The rear end of an 80 mm square servo motor needs a closure that keeps its encoder dry to IP55. It fits over a round spigot of 74.96 mm, 4 mm long, which carries a 1 mm O-ring; the housing round the spigot has four M3 threads on an 83 mm circle, at 30° from the horizontal and every 90° on, counted anticlockwise as seen from the motor's front, running from 10.5 to 17 mm below the joint. Measured rearward from the joint, the encoder reaches 16.1 mm within a 66 mm circle. A 6 mm cable leaves at the top, 7.7 mm behind the joint, through a separate outlet with a 12.8 × 22 mm foot and two M2 screws 8.3 mm to each side. The surrounding pocket is 82 mm square and ends 30.5 mm behind the joint, and a 12 mm wide path must stay free to screws at ±31.8 mm in both directions. 20,000 are needed a year.

A deep, thin-walled cup with bosses, at 20,000 a year, suits die casting in A380. The sides lean 1° and the floor is 2.2 mm thick, which puts the inside at 16.8 mm, 0.7 mm clear of the encoder.

Only the mouth needs accuracy. It is turned to 75 mm, 4.5 mm deep, with a 0.5 mm lead-in that eases the O-ring in. The corners are cut back to 25.5 mm from the middle, so the path to the mounting screws stays open.

Four pockets let the M3 heads seat 12 mm behind the joint, 7 mm below the rear face. An M3 × 30 then reaches 18 mm into the housing and uses all 6.5 mm of thread. The lobes without screws are cored, because solid ones would freeze late and draw porosity.

Inside the top wall, two drafted bosses give the outlet's M2 screws 4.4 mm of thread, beside a 6.5 mm cable hole.

The model, in FreeCAD:

```python
"""Encoder cover.

The joint lies on z = 0, with the motor toward +z, the cover's floor toward -z, and y up.
Z_COVER (the joint), Z_END and Z_ENCODER_OUTLET are stations measured from the motor's front mounting face.
"""

import math
import FreeCAD as App
import Part
from FreeCAD import Vector

SIDE = 80
HALF = SIDE / 2
RELIEF, RELIEF_R, EDGE_R = 25.5, 6, 2  # the corners are cut back for the mounting screws
Z_COVER = -79.5
Z_END = -98.5
COVER_L = Z_COVER - Z_END
STOCK = 0.5  # on the machined faces of the castings
LEAD_IN = 0.5
BORE_D = 75  # H7
REGISTER_L = 4
TIE_PCD, TIE_ANGLE, COVER_SCREW_ANGLE = 83, 60, 30
LOBE_CORE_D, LOBE_CORE_L, CAST_CLEAR = 4.7, 14.5, 3.5  # cored holes keep the lobes from freezing thick
M2_CORE = 1.6
POINT = 1 / math.tan(math.radians(59)) / 2  # height of a 118 degree drill point, per diameter
COVER_DRAFT, COVER_EDGE_R, COVER_WALL = 1, 1.5, 2.2
SEAT_Z, SEAT_X, SEAT_Y, SEAT_R = -12, 16.5, 31, 4  # the pockets of its four screws
OUTLET_THREAD_L, OUTLET_CORE_L = 4.4, 5
Z_ENCODER_OUTLET = -87.2
ENCODER_SCREW_Y = 8.3
CABLE_HOLE_D = 6.5


def polar(radius, angle):
    return radius * math.cos(math.radians(angle)), radius * math.sin(math.radians(angle))


def circle_of(pcd, count, angle):
    return [polar(pcd / 2, angle + 360 * k / count) for k in range(count)]


def turned(points, angle):
    """Corners (x, y) or (x, y, radius), turned about the origin."""
    c, s = polar(1, angle)
    return [(x * c - y * s, x * s + y * c, *radius) for x, y, *radius in points]


def slope(angle):
    return math.tan(math.radians(angle))


def figure(corners, z=0, inset=0):
    """A level wire through corners (x, y), rounded where a radius follows.

    The sides of a counterclockwise figure move in by inset, and its roundings keep their centres.
    """
    points = [Vector(c[0], c[1], z) for c in corners]
    count = len(points)
    starts, ends, arcs = [], [], []
    for i, corner in enumerate(corners):
        u = (points[i] - points[i - 1]).normalize()
        v = (points[(i + 1) % count] - points[i]).normalize()
        inward = Vector(-u.y - v.y, u.x + v.x, 0)
        p = points[i] + inward * (inset / (1 + u.dot(v)))
        if len(corner) == 3:
            radius = corner[2] - inset * math.copysign(1, u.cross(v).z)
            half_turn = u.getAngle(v) / 2
            reach = radius * math.tan(half_turn)
            start, end = p - u * reach, p + v * reach
            middle = p + (v - u).normalize() * (radius / math.cos(half_turn) - radius)
            arcs.append(Part.Arc(start, middle, end).toShape())
        else:
            start = end = p
            arcs.append(None)
        starts.append(start)
        ends.append(end)
    edges = []
    for i in range(count):
        if arcs[i]:
            edges.append(arcs[i])
        edges.append(Part.LineSegment(ends[i], starts[(i + 1) % count]).toShape())
    return Part.Wire(edges)


def revolved(corners):
    """Half section (radius, z), revolved about the z axis."""
    section = Part.Face(figure(corners).rotated(Vector(0, 0, 0), Vector(1, 0, 0), 90))
    return section.revolve(Vector(0, 0, 0), Vector(0, 0, 1), 360)


def drafted(corners, z, amount, angle):
    """A figure at level z drawn up or down by amount, its sides leaning in by angle."""
    base = figure(corners, z)
    end = figure(corners, z + amount, abs(amount) * slope(angle))
    faces = [Part.Face(base), Part.Face(end)]
    for a, b in zip(base.Edges, end.Edges):
        a0, a1 = a.valueAt(a.FirstParameter), a.valueAt(a.LastParameter)
        b0, b1 = b.valueAt(b.FirstParameter), b.valueAt(b.LastParameter)
        if isinstance(a.Curve, Part.Circle):  # a rounding becomes part of a cone
            turn = math.degrees(a.LastParameter - a.FirstParameter)
            faces.append(Part.LineSegment(a0, b0).toShape().revolve(a.Curve.Center, a.Curve.Axis, turn))
        else:
            faces.append(Part.Face(Part.makePolygon([a0, a1, b1, b0, a0])))
    return Part.makeSolid(Part.makeShell(faces))


def blind_hole(d, depth, core, core_depth):
    """Half section of a tapped blind hole that goes down from z = 0."""
    return [(0, 0), (d / 2, 0), (d / 2, -depth), (core / 2, -depth), (core / 2, -core_depth), (0, -core_depth - POINT * core)]


def core_pins(places, z, length, root, tip):
    """Tapered pins, from z upward, or downward if the length is negative."""
    axis = Vector(0, 0, math.copysign(1, length))
    return [Part.makeCone(root / 2, tip / 2, abs(length), Vector(x, y, z), axis) for x, y in places]


BODY_SECTION = [c for k in range(4) for c in turned([(HALF, RELIEF, EDGE_R), (RELIEF, RELIEF, RELIEF_R), (RELIEF, HALF, EDGE_R)], 90 * k)]
TIES = circle_of(TIE_PCD, 4, TIE_ANGLE)
COVER_SCREWS = circle_of(TIE_PCD, 4, COVER_SCREW_ANGLE)
SOCKET = [(BORE_D / 2 + LEAD_IN, 0), (BORE_D / 2, -LEAD_IN), (BORE_D / 2, -REGISTER_L - 0.5)]
COVER_TOP = App.Placement(
    Vector(0, HALF - (STOCK + Z_COVER - Z_ENCODER_OUTLET) * slope(COVER_DRAFT), Z_ENCODER_OUTLET - Z_COVER),
    App.Rotation(Vector(1, 0, 0), -90 - COVER_DRAFT),
)


def cover_casting():
    floor, mouth = COVER_WALL - COVER_L, BORE_D / 2 - STOCK
    casting = drafted(BODY_SECTION, STOCK, -COVER_L - STOCK, COVER_DRAFT)
    casting = casting.makeFillet(COVER_EDGE_R, [e for e in casting.Edges if e.CenterOfMass.z < -COVER_L + 0.01])
    for k in range(4):  # pockets of the screws' heads
        pocket = turned([(-SEAT_X, SEAT_Y, SEAT_R), (-SEAT_X, SIDE), (-HALF, SIDE), (-HALF, SEAT_Y)], 90 * k)
        casting = casting.cut(drafted(pocket, SEAT_Z, -COVER_L, -2))
    casting = casting.cut(revolved([(0, STOCK), (mouth, STOCK), (mouth - 0.5, SEAT_Z + 4, 2), (34, SEAT_Z + 1.5, 2), (33.6, floor, 1.5), (0, floor)]))
    for side in (-1, 1):  # bosses for the outlet's screws
        x = side * ENCODER_SCREW_Y
        boss = [(x - 3, 32.4, 1.5), (x + 3, 32.4, 1.5), (x + 3, 38), (x - 3, 38)]
        casting = casting.fuse(drafted(boss, floor, -REGISTER_L - 0.7 - floor, 2.5))
    casting = casting.removeSplitter()
    # holes of its screws, and cored lobes
    pins = core_pins(COVER_SCREWS, STOCK, SEAT_Z - STOCK, CAST_CLEAR + 0.6, CAST_CLEAR)
    pins += core_pins(TIES, STOCK, -LOBE_CORE_L - STOCK, LOBE_CORE_D, LOBE_CORE_D - 0.8)
    for pin in pins:
        casting = casting.cut(pin)
    return casting


cover = cover_casting()
cover = cover.cut(revolved([(0, 1), (SIDE, 1), (SIDE, 0), *SOCKET, (0, SOCKET[2][1])]))
cable_hole = Part.makeCylinder(CABLE_HOLE_D / 2, 7, Vector(0, 0, 0), Vector(0, 0, -1))
cover = cover.cut(cable_hole.transformed(COVER_TOP.toMatrix()))
for x in (-ENCODER_SCREW_Y, ENCODER_SCREW_Y):
    tapped = revolved(blind_hole(2, OUTLET_THREAD_L, M2_CORE, OUTLET_CORE_L)).translated(Vector(x, 0, 0))
    cover = cover.cut(tapped.transformed(COVER_TOP.toMatrix()))

result = cover.removeSplitter()
Part.show(result)
```
